Written sheets fall into an open tray and pile up. The tray has no rear wall, and this part stops the pile from sliding out backward.

Requirements, in mm, with heights from the desk:
- The tray's floor is 16.9 up. Its rear edge is turned down to the desk and has two M4 nuts, 30 apart and 7 up.
- Sheets are 130 to 216 wide and may pile up to 150 above the floor.
- Falling sheets must find their way in without catching on the top.
- Users square the pile against it by hand: allow 5 N at the top, with less than 1 mm of give.
- It is in plain view and gets touched, so no sharp corners.
- 150 are needed a year.

A single upright strip is enough to stop the pile, and it leaves the tray open for fingers. It is laser-cut from 2.66 mm DC01 steel, bent once and powder-coated.

The lower end stands flat against the tray's turned-down edge, with two 4.5 holes for the M4 screws. From the tray floor up it leans out by about 4°, which opens the top by 11 and guides falling sheets in. It ends 175 above the desk, 158 above the floor.

At 51 wide it takes both screws with room at the sides. With 5 N at the top, 168 above the screws that hold it, it bends by F L³/3EI = 5 x 168³/(3 x 205,000 x 80) = 0.5 mm. The top corners are rounded to 4.

CAD program (CadQuery, mm):

```python
"""Tray tab."""

import math
import cadquery as cq

PANEL, HEAVY = 1.9, 2.66
BEND = {HEAVY: 2.7}
CLEAR = {4: 4.5}
BASE_Z = 15  # underside of the tray's floor
TRAY_TOP = 175
TRAY_LEAN = 4
TRAY_Z = BASE_Z + PANEL
TRAY_OUT = (TRAY_TOP - BASE_Z) * math.tan(math.radians(TRAY_LEAN))
TAB_X, TAB_W = -149, 51
TAB_SCREWS = [(TAB_X + s * 15, 7) for s in (-1, 1)]

bend_z = TRAY_Z + 3
lean = math.atan2(TRAY_OUT, TRAY_TOP - bend_z)
along, across = math.sin(lean), math.cos(lean)

# both arcs of the bend share one centre
inside = BEND[HEAVY]
outside = inside + HEAVY
centre_y = outside
centre_z = bend_z - outside * math.tan(lean / 2)

screw_holes = (
    cq.Workplane("XZ")
    .pushPoints([(x - TAB_X, z) for x, z in TAB_SCREWS])
    .circle(CLEAR[4] / 2)
    .extrude(-HEAVY)
)

result = (
    cq.Workplane("YZ")
    .workplane(offset=-TAB_W / 2)
    .moveTo(TRAY_OUT, TRAY_TOP)
    .lineTo(centre_y - outside * across, centre_z + outside * along)
    .tangentArcPoint((0, centre_z), relative=False)
    .lineTo(0, 1)
    .lineTo(HEAVY, 1)
    .lineTo(HEAVY, centre_z)
    .tangentArcPoint((centre_y - inside * across, centre_z + inside * along), relative=False)
    .lineTo(TRAY_OUT + HEAVY * across, TRAY_TOP - HEAVY * along)
    .close()
    .extrude(TAB_W)
    # top corners
    .faces(">Z")
    .edges("not |X")
    .fillet(4)
    .cut(screw_holes)
)
```
